- 36 of these, hinged in a loop, form the metal tread of a 300 mm rover wheel.
- Hinge pins: 5 mm diameter, 118 mm between their flared ends, 25.4 mm apart, on a 145.7 mm radius.
- Each pin also carries two spring eyes, from 22.8 to 46.8 mm either side of the wheel's middle. Those stretches must stay free.
- Neighbouring links share each pin.
- The link must grip sand when driving either way, and reach no more than 5.5 mm outward from the plane of its two pins.
- Pull from pin to pin: 170 N at peak torque.
- Ground contact with sand and sharp stones; no rubber.
- Needed: 432 a year.

At 432 a year a link should come from one flat blank without a die set of its own. I notch and emboss 0.76 mm stainless 304 on a turret punch and curl its hinge knuckles; 304 resists rust where stones scrape it.

One edge has three knuckles and the other four, spaced to interleave with 0.3 mm gaps. Between them they leave 24.6 mm for each 24 mm spring eye.

The pull runs 3 mm below the sheet and tries to open the curls. On the edge with less knuckle, 29.6 mm in all, 170 × 3 / (29.6 × 0.76² / 6) = 180 MPa, under the 205 MPa yield of soft 304. The knuckles curl through 290°, so a pin can't slip out.

Six embossed cleats, 1.5 mm high, slant 40° in a chevron for grip. With them the link reaches 4.9 mm beyond its pins.

The model, in build123d:

```python
"""Tread link. A slat with curled knuckles and a chevron of embossed cleats. The pins lie along x in z = 0; +z is the ground side."""

import math
from build123d import *

SKIN = 0.76
WHEEL_W = 118
LINKS = 36
EYE_R = 2.6
CURL = 290
TREAD_PIN_R = 145.7
LEAD_KNUCKLES, TRAIL_KNUCKLES = ((-9, 9), (53.2, 59), (-59, -53.2)), ((9.3, 22.5), (-22.5, -9.3), (47.1, 52.9), (-52.9, -47.1))
KNUCKLE_NOTCH = 3.8
CLEAT_L, CLEAT_W, CLEAT_H, CLEAT_R, CLEAT_SLANT, CLEAT_PITCH, CLEATS = 12, 4, 1.5, 1.5, 40, 19, 6
UP = (Align.CENTER, Align.CENTER, Align.MIN)


def polar(r, degrees, z=0):
    return Vector(r * math.cos(math.radians(degrees)), r * math.sin(math.radians(degrees)), z)


def strip(start, heading, thickness, path):
    """Section of a bent sheet. Its middle line leaves start along heading; path lists lengths and (angle, inner radius), left positive."""
    here, sides = Vector(start), ([], [])
    edge = lambda point, angle, side: point + polar(side * thickness / 2, angle + 90)
    first = Edge.make_line(edge(here, heading, 1), edge(here, heading, -1))
    for leg in path:
        if isinstance(leg, tuple):
            turn, radius = leg[0], math.copysign(leg[1] + thickness / 2, leg[0])
            centre = here + polar(radius, heading + 90)
            marks = [(centre + polar(radius, a - 90), a) for a in (heading, heading + turn / 2, heading + turn)]
        else:
            marks = [(here, heading), (here + polar(leg, heading), heading)]
        for edges, side in zip(sides, (1, -1)):
            points = [edge(*mark, side) for mark in marks]
            edges.append(Edge.make_three_point_arc(*points) if len(points) == 3 else Edge.make_line(*points))
        here, heading = marks[-1]
    face = Face(Wire([first, *sides[1], Edge.make_line(edge(here, heading, -1), edge(here, heading, 1)), *sides[0][::-1]]))
    return face if face.normal_at().Z > 0 else -face


LINK_PITCH = 2 * TREAD_PIN_R * math.sin(math.pi / LINKS)
CLEAT_PLACES = [((k - (CLEATS - 1) / 2) * CLEAT_PITCH, CLEAT_SLANT if k < CLEATS / 2 else -CLEAT_SLANT) for k in range(CLEATS)]

def cleat(x, slant, z):
    with BuildPart(mode=Mode.PRIVATE) as form:
        for rise, grow in ((0, CLEAT_H), (CLEAT_H, 0)):
            with BuildSketch(Plane((x, 0, z + rise))):
                RectangleRounded(CLEAT_L + 2 * grow, CLEAT_W + 2 * grow, CLEAT_R + grow, rotation=slant)
        loft(ruled=True)
    return form.part

ridges, hollows = ([cleat(x, slant, z) for x, slant in CLEAT_PLACES] for z in (EYE_R + SKIN, EYE_R))
with BuildPart() as part:
    with Locations((0, 0, EYE_R)):
        Box(WHEEL_W, LINK_PITCH - 2 * KNUCKLE_NOTCH, SKIN, align=UP)
    for way, knuckles in ((1, LEAD_KNUCKLES), (-1, TRAIL_KNUCKLES)):
        curl = strip((0, EYE_R + SKIN / 2), 90 - 90 * way, SKIN, [LINK_PITCH / 2, (-way * CURL, EYE_R)])
        for x0, x1 in knuckles:
            extrude(Plane.YZ.offset(x0) * curl, x1 - x0)
    add(ridges)
    add(hollows, mode=Mode.SUBTRACT)

result = part.part
```
